This ring fastens the fixed end of a welded bellows to the mounting plate of a slit valve, and is part of the vacuum wall.

Work from the floor of the plate's recess, which is 78 x 62 mm with 10 mm corners and 12.5 deep. In the floor are an O-ring groove, 44.1 to 50.9 mm in diameter, and four M4 threads at ±29 along and ±17.5 across. The bellows is 0.1 mm foil, 59 outside and 39 inside, welded round its outer edge. Its moving collar comes to 28.5 mm from the floor, and the bellows needs 22 mm of that.

A 35 mm stem slides 60 mm through the ring and sways up to 1.2 mm off centre at the floor. At assembly a 37 mm land on it must pass too. Air outside, vacuum inside. Up to 120 °C. It must pass a helium leak test. Yearly need: 300.

Welding to thin foil decides the material and the edge. 316L welds cleanly and suits vacuum. The foil would not fuse evenly to a thick rim, so the ring ends in a lip only 0.6 mm thick and 59 mm across. It overhangs a 55 mm neck by 2 mm, which keeps the heat in the lip.

The ring stands 6 mm high and leaves the bellows 22.5 mm. Its 39 mm bore matches the foil, passes the 37 mm land with 1 mm all round, and leaves 0.8 mm beside the swaying stem.

The flange is 76 mm across and 4.5 thick, turned from bar, then milled to flats 60 apart. It drops into the recess with 1 mm to spare each way. Four 4.5 mm holes take the screws; a 7 mm head just clears the lip, by 0.9 mm. The atmosphere doesn't hold the ring down: the bellows' mean diameter is 49 mm and the O-ring's 47.5, and 0.1 N/mm² on the 114 mm² between them lifts the ring by about 11 N. So the screws must squeeze the O-ring, which takes up to some 750 N, and also bear this lift and the pull of the stretched bellows. Four M4 screws, tightened to at least 1 kN each, do so with ease. The underside is plain and covers the whole groove.

The part in OpenSCAD (millimetres):

```openscad
// Bellows flange.

$fn = 192;

CLEAR_4 = 4.5;  // M4 clearance hole

BELLOWS_OD = 59;
BELLOWS_ID = 39;
LIP_T = 0.6;
NECK_D = 55;

FLANGE_D = 76;
FLANGE_FLATS = 60;
FLANGE_T = 4.5;
FLANGE_L = 6;
FLANGE_SCREWS = [for (y = [-29, 29], z = [-17.5, 17.5]) [y, z]];

eps = 0.01;

module hole(d) {
    translate([0, 0, -eps])
        cylinder(d = d, h = FLANGE_L + 2 * eps);
}

module flange() {
    difference() {
        union() {
            linear_extrude(FLANGE_T)
                intersection() {
                    circle(d = FLANGE_D);
                    square([2 * FLANGE_D, FLANGE_FLATS], center = true);
                }
            cylinder(d = NECK_D, h = FLANGE_L);
            translate([0, 0, FLANGE_L - LIP_T])
                cylinder(d = BELLOWS_OD, h = LIP_T);  // weld lip
        }
        hole(BELLOWS_ID);
        for (p = FLANGE_SCREWS)
            translate(p) hole(CLEAR_4);
    }
}

flange();
```
